Shape the circuit board that closes a motor's optical encoder; its circuit follows separately. Datum: the tops of its carrier's posts, and the motor's axis.

The posts have M2.5 threads at radius 21, at 0°, 120° and 240°, and 2.5 mm dowels at radius 21, at 30° and 300°. A sensor on the front face must sit over a disc's tracks at radius 14.5, 60°. A 9 mm hub neck turns on the axis and passes through to the rear.

With the board fitted, a 2 mm key must reach two screws with 4.5 mm heads at radius 22, 90° and 270°. These stay put while the carrier, and the board with it, is turned up to 3° either way to trim the encoder. Two wires rise at radius 22.5, 60°. Nine cable cores rise at x = -21.5 and plug in from that side. The cover leaves a 50.9 mm circle. The air inside may reach 105 °C or a little more. 20,000 boards a year.

The sensor's place matters most, so dowels locate the board and the screws only clamp it. One dowel has a 2.55 mm hole. The other has a 3.2 x 2.55 mm slot along the line between them, which absorbs errors in their distance without letting the board turn.

The board is 1.6 mm FR4, which stays stiff at this heat. At 48 mm across it clears the cover by over 1 mm. Screw holes are 2.9 mm, loose enough not to fight the dowels. A 10 mm eye clears the turning neck by 0.5 mm.

Access is cut into the rim. Two notches, 5 mm wide, reach in to radius 19.5 and bare the 4.5 mm screw heads at mid-travel. At 3° the heads stand 1.15 mm aside and the board covers part of them, but the key still passes: with half its 2.3 mm over corners it reaches 2.3 mm from the notch's middle, and the notch is open to 2.5 mm. A 4 mm notch at 60° passes the two wires. A flat at x = -17.5 leaves the cable's cores room to rise and bend into their plug.

The model, in build123d:

```python
"""Encoder board. A hole and a slot on the carrier's dowels put the receiver over the disc's tracks."""

from math import cos, radians, sin
from build123d import *

POST_R = 21
POST_ANGLES = (0, 120, 240)
DOWEL_ANGLES = (30, 300)
CARRIER_SCREW_R = 22
CARRIER_SCREW_ANGLES = (90, 270)
OPTIC_ANGLE = 60
BOARD_D, BOARD_T, BOARD_FLAT, BOARD_EYE, BOARD_HOLE, KEY_NOTCH_D = 48, 1.6, 17.5, 10, 2.9, 5
BOARD_DOWEL_HOLE, BOARD_DOWEL_SLOT = 2.55, 3.2
WIRE_NOTCH_R = 20
WIRE_NOTCH_W = 4


def polar(r, angle):
    return r * cos(radians(angle)), r * sin(radians(angle))


POSTS = [polar(POST_R, a) for a in POST_ANGLES]
DOWEL_POSTS = [polar(POST_R, a) for a in DOWEL_ANGLES]


def ring(outside, inside, z=0):
    with BuildSketch(Plane.XY.offset(z)) as sketch:
        Circle(outside / 2)
        Circle(inside / 2, mode=Mode.SUBTRACT)
    return sketch.sketch


DOWEL_LINE = sum(DOWEL_ANGLES) / 2 - 90  # the direction from one dowel to the other


def board_face():
    """Round, with a flat for the cable, an eye for the hub's neck, a notch for the emitter's wires and two for a key to reach the carrier's screws."""
    with BuildSketch() as face:
        add(ring(BOARD_D, BOARD_EYE))
        split(bisect_by=Plane.YZ.offset(-BOARD_FLAT))
        for angle in CARRIER_SCREW_ANGLES:
            with PolarLocations(CARRIER_SCREW_R + KEY_NOTCH_D / 2, 1, angle):
                SlotCenterToCenter(KEY_NOTCH_D, KEY_NOTCH_D, mode=Mode.SUBTRACT)
        with PolarLocations(WIRE_NOTCH_R + WIRE_NOTCH_W, 1, OPTIC_ANGLE):
            SlotCenterToCenter(WIRE_NOTCH_W, WIRE_NOTCH_W, mode=Mode.SUBTRACT)
    return face.sketch


with BuildPart() as board:
    with BuildSketch():
        add(board_face())
        with Locations(DOWEL_POSTS[0]):
            Circle(BOARD_DOWEL_HOLE / 2, mode=Mode.SUBTRACT)
        with Locations(DOWEL_POSTS[1]):
            SlotOverall(BOARD_DOWEL_SLOT, BOARD_DOWEL_HOLE, rotation=DOWEL_LINE, mode=Mode.SUBTRACT)
    extrude(amount=BOARD_T)
    with Locations(*POSTS):
        Hole(BOARD_HOLE / 2)

result = board.part
```
